On a hand-guided leader arm, one finger opens and closes a distant gripper by turning a servo that reads the angle; 3,000 of these finger levers are needed a year, for indoor use. With the servo's output axis and mid-plane as datum, the lever mounts on a single 19.2 mm horn whose face is 18.3 mm to the left, with four M3 threads 2.5 mm deep on a 14 mm circle, in line with and square to the lever, and a 5.6 mm centre screw head standing 1.5 proud. It swings from 10° below level to 100° above, round a square servo nose that reaches 10.1 mm beyond the axis and 12.35 to either side, and must stay above a handle whose top is 27.2 mm below the axis; the finger pulls near the mid-plane, about 35 mm out, against at most 1.41 N m.

The horn is at the side but the finger belongs near the middle, so the lever is a plate, a bar across the servo's nose and a closed loop. The nose's corner sweeps 16.0 mm and the bar begins at 16.5.

The plate is 3.5 mm thick, which leaves an M3 × 6 screw its 2.5 mm in the horn. A 6 mm hole clears the centre screw's head. The loop is 13 mm wide with an opening of 25.5 × 17 mm, so a finger can push as well as pull. Pulled fully, its underside is about 24 mm below the axis, 3 mm clear of the handle.

I print it in PLA on the side of the loop, so the layers run round the ring. One price is support: the plate starts 26 mm above the bed and reaches 26.5 mm beyond the bar, and its face must be cleaned flat before it goes on the horn. The other is that the bar is loaded across its layers. At 1.41 / 0.035 = 40 N it bends with 40 × 20 / 310 = 2.6 MPa and twists with about 4 MPa of shear, low enough to accept. The thinner plate is worked harder: the same 40 × 20 = 800 N mm twists it with about 11 MPa, but within its layers, where printed PLA bears more than twice that.

CAD program (FreeCAD, mm):

```python
"""Trigger. A plate on the servo's horn, a bar across the servo's nose, and the finger loop."""

import math

import FreeCAD as App
import Part
from FreeCAD import Vector

HORN_FACE = 18.3
HORN_PCD = 14
M3_CLEAR = 3.4
M3_BORE = 6
M3_FLOOR = 3.5
TRIGGER_R, TRIGGER_BAR, LOOP_Y, LOOP_R, LOOP_WALL, LOOP_END, LOOP_DROP = 10, (16.5, 22), (-8, 5), 13, 4.5, 52, 4
TRIGGER_CLOCK = 45
TOL = 1e-3
Y = Vector(0, 1, 0)


def horn_holes(clock=0):
    angles = [math.radians(clock + 45 + 90 * k) for k in range(4)]
    return [Vector(HORN_PCD / 2 * math.cos(a), HORN_FACE, -HORN_PCD / 2 * math.sin(a)) for a in angles]


def outline(y, corners):
    """A face at y through square (x, z) or (x, z, radius) corners."""
    points = [Vector(c[0], y, c[1]) for c in corners]
    count = len(points)
    bends = []
    for i, point in enumerate(points):
        radius = corners[i][2] if len(corners[i]) == 3 else 0
        back = (points[i - 1] - point).normalize()
        ahead = (points[(i + 1) % count] - point).normalize()
        middle = point + (back + ahead) * (radius * (1 - math.sqrt(0.5)))
        bends.append((radius, point + back * radius, middle, point + ahead * radius))
    edges = []
    for i, (radius, start, middle, end) in enumerate(bends):
        if radius:
            edges.append(Part.Arc(start, middle, end).toShape())
        edges.append(Part.LineSegment(end, bends[(i + 1) % count][1]).toShape())
    return Part.Face(Part.Wire(edges))


def about(half, middle=0):
    return middle - half, middle + half


# The plate and the bar
left, right = TRIGGER_BAR
low, high = about(TRIGGER_R)
arc = Part.Arc(Vector(0, HORN_FACE, high), Vector(-TRIGGER_R, HORN_FACE, 0), Vector(0, HORN_FACE, low)).toShape()
sides = Part.makePolygon([
    Vector(0, HORN_FACE, low),
    Vector(right, HORN_FACE, low),
    Vector(right, HORN_FACE, high),
    Vector(0, HORN_FACE, high),
])
plate = Part.Face(Part.Wire([arc] + sides.Edges)).extrude(Y * M3_FLOOR)
bar = Part.makeBox(right - left, HORN_FACE - LOOP_Y[0], 2 * TRIGGER_R, Vector(left, LOOP_Y[0], low))
trigger = plate.fuse(bar).removeSplitter()

corner_edges = [
    e for e in trigger.Edges
    if abs(e.CenterOfMass.x - right) < TOL and abs(abs(e.CenterOfMass.z) - TRIGGER_R) < TOL
]
trigger = trigger.makeChamfer(2.5, corner_edges)
top_edges = [e for e in trigger.Edges if abs(e.CenterOfMass.y - HORN_FACE - M3_FLOOR) < TOL]
trigger = trigger.makeChamfer(0.6, top_edges)

# The finger loop
low, high = about(LOOP_R, -LOOP_DROP)
loop = outline(LOOP_Y[0], [
    (left, low, 7),
    (LOOP_END, low, LOOP_R - 0.5),
    (LOOP_END, high, LOOP_R - 0.5),
    (left, high),
])
inner_r = LOOP_R - LOOP_WALL - 0.5
opening = outline(LOOP_Y[0], [
    (right, low + LOOP_WALL, inner_r),
    (LOOP_END - LOOP_WALL, low + LOOP_WALL, inner_r),
    (LOOP_END - LOOP_WALL, high - LOOP_WALL, inner_r),
    (right, high - LOOP_WALL, inner_r),
])
depth = Y * (LOOP_Y[1] - LOOP_Y[0])
ring = loop.extrude(depth).cut(opening.extrude(depth))
ring = ring.makeChamfer(1, [e for e in ring.Edges if e.BoundBox.YLength < 0.01])
trigger = trigger.fuse(ring).removeSplitter()

# The horn's screws and the bore in the middle
holes = [Part.makeCylinder(M3_CLEAR / 2, M3_FLOOR, hole, Y) for hole in horn_holes(clock=TRIGGER_CLOCK)]
holes.append(Part.makeCylinder(M3_BORE / 2, M3_FLOOR, Vector(0, HORN_FACE, 0), Y))

result = trigger.cut(holes)
Part.show(result)
```
